- Gives a pool-cleaning robot lift high up on its heavier side, so that it sinks upright. Wanted: at least 1.3 N in water, down to 5 m.
- Datum: the outer face of the frame's side wall; x from the robot's mid-length, heights from the floor.
- Two plastic pegs carry it, at x ±28, height 156. They stand 20 mm out and taper from 4.6 to 4.2 mm.
- Below it, the track's guard reaches height 140.1 at x 0, from 32 mm out.
- Above it, two screw heads hang down to height 174 at x ±42.5, 8 mm out.
- A curved cover closes the space: 40 mm out, its inside is an arc of about 100 mm radius round height 95. Its face is 43 mm out.
- Quantity: 20,000 a year.

Lift is volume, so the block fills the gap between the track's guard and the screw heads. It runs from height 140, with a draft that clears the guard, to 172 and is 40 mm deep, 152 mm wide below and 100 mm at the top, where slanted shoulders follow the cover. That is about 0.165 litres, or 1.6 N less the foam's own small weight.

Closed-cell bead foam, steamed in a shut mould, takes up little water through its skin and comes out in its final shape. The sides have 2° of draft and the upper corners are rounded, so it leaves the mould easily.

Two blind holes, 21 mm deep, are about 0.4 mm tighter than the pegs. The foam gives and grips, and no screw or glue is needed; the cover's face, 3 mm away, keeps it from walking off. How much it shrinks at 0.5 bar is to be tested.

The part in FreeCAD (millimetres):

```python
"""Crown float."""

import FreeCAD as App
import Part
from FreeCAD import Vector
from math import cos, radians, tan

RIB_DRAFT = 0.6
CROWN_FLOAT, CROWN_PEGS, CROWN_T = [(76, 140, 5), (76, 148, 5), (50, 172, 10)], (28, 156), 40
FOAM_PEG = 6


def lean(height, angle):
    """How far a drafted wall leans over that height."""
    return abs(height) * tan(radians(angle))


def outline(corners, inset, z):
    """A closed wire at height z through convex corners (x, y, radius), anticlockwise, moved inward by inset."""
    points, turns = [Vector(c[0], c[1], z) for c in corners], []
    for k, corner in enumerate(corners):
        before = (points[k] - points[k - 1]).normalize()
        after = (points[(k + 1) % len(points)] - points[k]).normalize()
        turn = before.getAngle(after)
        left = Vector(-before.y - after.y, before.x + after.x, 0).normalize()
        point = points[k] + left * (inset / cos(turn / 2))
        radius = corner[2] - inset
        run = radius * tan(turn / 2)
        turns.append((point - before * run, point + left * (radius * (1 / cos(turn / 2) - 1)), point + after * run))
    edges = []
    for here, there in zip(turns, turns[1:] + turns[:1]):
        edges.append(Part.Arc(*here).toShape())
        edges.append(Part.LineSegment(here[-1], there[0]).toShape())
    return Part.Wire(edges)


def mirrored(half):
    """The corners of an outline that is symmetric about x = 0, from those of its right half."""
    return [*half, *((-c[0], *c[1:]) for c in reversed(half) if c[0])]


def prism(corners, root, tip, draft, inset):
    """A prism that has its outline at the tip and grows by the draft toward the root."""
    base = outline(corners, inset - lean(tip - root, draft), root)
    return Part.makeLoft([base, outline(corners, inset, tip)], True, True)


def peg(d, root, tip, x, y, draft=RIB_DRAFT):
    """A round boss, or the core pin of a hole: d across at the tip, wider toward the root."""
    return Part.makeCone(d / 2 + lean(tip - root, draft), d / 2, tip - root, Vector(x, y, root))


def left_and_right(*places):
    return [(side * x, *rest) for x, *rest in places for side in (1, -1)]


def make_crown_float():
    """Foam under the curved cover on the robot's heavier side.

    x runs along the robot, y is the height over the floor and z points outward from the frame's wall.
    """
    block = prism(mirrored(CROWN_FLOAT), 0, CROWN_T, 2, 1)
    return block.cut([peg(FOAM_PEG - 2.2, 0, 21, x, z) for x, z in left_and_right(CROWN_PEGS)])


result = make_crown_float()
Part.show(result)
```
